- Base of the neck drive in a toy animal. It holds the pin on which the 9 g head turns, and the coil that turns it.
- Datum: the neck axis at the head's lower rim, 0.6 mm above the body; depths run down the axis into the body. "Nape" and "throat" are its two sides.
- Pin: 1.5 x 15 mm steel, top end 6.3 mm deep, with a 1.58 mm knurl on its lowest 5 mm.
- Coil: 11 mm outside, 6 bore, 3 long, from 12.9 to 15.9 mm deep, centred 8.2 toward the nape.
- A steel pin, 1 x 3 mm, lies crosswise in the coil's centre, its axis 15.65 deep.
- A cap stands on two 3.6 mm pillars that end 15.9 deep, 4.45 toward the throat and 4.45 to each side, bored for 1.7 mm tapping screws.
- The body's halves have pockets from 15.8 to 17.2 deep, between 5.1 and 10.5 toward the nape, from 7.4 to 11 mm out.
- 300,000 a year.

The coil and the cap's pillars end at one depth, 15.9 mm, so the frame is a flat plate with its top face there. It is 1.2 mm thick, in injection-moulded ABS. Tabs reach 10 mm to each side into the body's pockets with 0.1 mm of play above and below, and closing the body fixes the frame.

The pin needs more grip than 1.2 mm. A boss of about 3.6 mm under the plate gives a blind hole 5.4 mm deep and 1.48 mm across. The knurl bites into it, and the closed floor sets the pin's height.

A 5.9 mm spigot, 2 mm high, centres the coil for gluing. A pocket in it, sunk 0.25 mm into the plate, takes the small steel pin.

Two rings, 0.8 mm high with a bore of 3.7 mm, locate the cap's pillars, so the 1.9 mm screw holes beneath them only have to clamp. That keeps the cap in line with the pin.

The model, in build123d:

```python
"""Neck frame."""

import math
from build123d import *

DRAFT = 0.7
RIB = 1.0
PLAY = 0.1  # between mouldings that nest
SCREW_HOLE_D = 1.9
BOSS_D = 3.6
LEAD_IN = 0.4  # chamfer on pegs, and at the mouths of holes and pockets
FRAME_S, FRAME_T, FRAME_U, FRAME_HALF = -15.9, 1.2, (-7.3, 11.5), 7.3  # top of the frame's plate
TAB_U, TAB_OUT = (5.2, 10.4), 10
NECK_PIN_D = 1.5
NECK_PIN_L = 15
NECK_PIN_TIP = -6.3
NECK_COIL, COIL_U = (11, 6, 3), 8.2  # outside, bore, length; its centre
CENTRING_PIN, CENTRING_SINK = (1, 3), 0.25  # soft steel between the poles draws the head back to the middle
PILLAR_R, PILLAR_ANGLE = 6.3, 45
tan = lambda degrees: math.tan(math.radians(degrees))
way = lambda degrees: Vector(math.cos(math.radians(degrees)), 0, math.sin(math.radians(degrees)))  # in the centre plane, up from +x


def post(start, end, d, draft=DRAFT):
    """A round post or hole, d across at its start, that widens toward its end."""
    start, axis = Vector(start), Vector(end) - Vector(start)
    plane = Plane(start, z_dir=axis)
    return Solid.make_cone(d / 2, d / 2 + axis.length * tan(draft), axis.length, plane) if draft else Solid.make_cylinder(d / 2, axis.length, plane)


def peg(tip, root, d, draft=DRAFT):
    """A post with a lead-in at its tip."""
    return post(tip, root, d, draft) & post(tip, root, d - 2 * LEAD_IN * tan(30), 30)


def socket(floor, mouth, d, draft=DRAFT):
    """A blind hole with a lead-in at its mouth."""
    out = (Vector(mouth) - Vector(floor)).normalized()
    return post(floor, Vector(mouth) + out * PLAY, d, draft) + post(Vector(mouth) - out * LEAD_IN, Vector(mouth) + out * PLAY, d, 40)


PILLARS = [(-PILLAR_R * way(PILLAR_ANGLE).X, side * PILLAR_R * way(PILLAR_ANGLE).Z) for side in (1, -1)]
SPIGOT_L = 2

under = FRAME_S - FRAME_T
with BuildPart() as frame:
    with BuildSketch(Plane.XY.offset(under)):
        with Locations((sum(FRAME_U) / 2, 0)):
            RectangleRounded(FRAME_U[1] - FRAME_U[0], 2 * FRAME_HALF, 3)
        with Locations((sum(TAB_U) / 2, 0)):
            RectangleRounded(TAB_U[1] - TAB_U[0], 2 * TAB_OUT, 1)
    extrude(amount=FRAME_T)
    add(post((0, 0, NECK_PIN_TIP - NECK_PIN_L - RIB), (0, 0, FRAME_S - FRAME_T / 2), BOSS_D))
    with BuildSketch(Plane.XY.offset(FRAME_S)):  # sockets for the pillars
        with Locations(*PILLARS):
            Circle(BOSS_D / 2 + RIB)
            Circle(BOSS_D / 2 + PLAY / 2, mode=Mode.SUBTRACT)
    extrude(amount=0.8)
    add(peg((COIL_U, 0, FRAME_S + SPIGOT_L), (COIL_U, 0, FRAME_S), NECK_COIL[1] - PLAY, 0))  # the coil's spigot, with a pocket for the centring pin
    with BuildSketch(Plane.XY.offset(FRAME_S - CENTRING_SINK)):
        with Locations((COIL_U, 0)):
            Rectangle(CENTRING_PIN[0] + PLAY, CENTRING_PIN[1] + 2 * PLAY)
    extrude(amount=SPIGOT_L + 1, taper=-4, mode=Mode.SUBTRACT)
    add(socket((0, 0, NECK_PIN_TIP - NECK_PIN_L), (0, 0, FRAME_S), NECK_PIN_D - 0.02, 0), mode=Mode.SUBTRACT)
    with Locations(Plane.XY.offset(FRAME_S)), Locations(*PILLARS):
        Hole(SCREW_HOLE_D / 2, FRAME_T)

result = frame.part
```
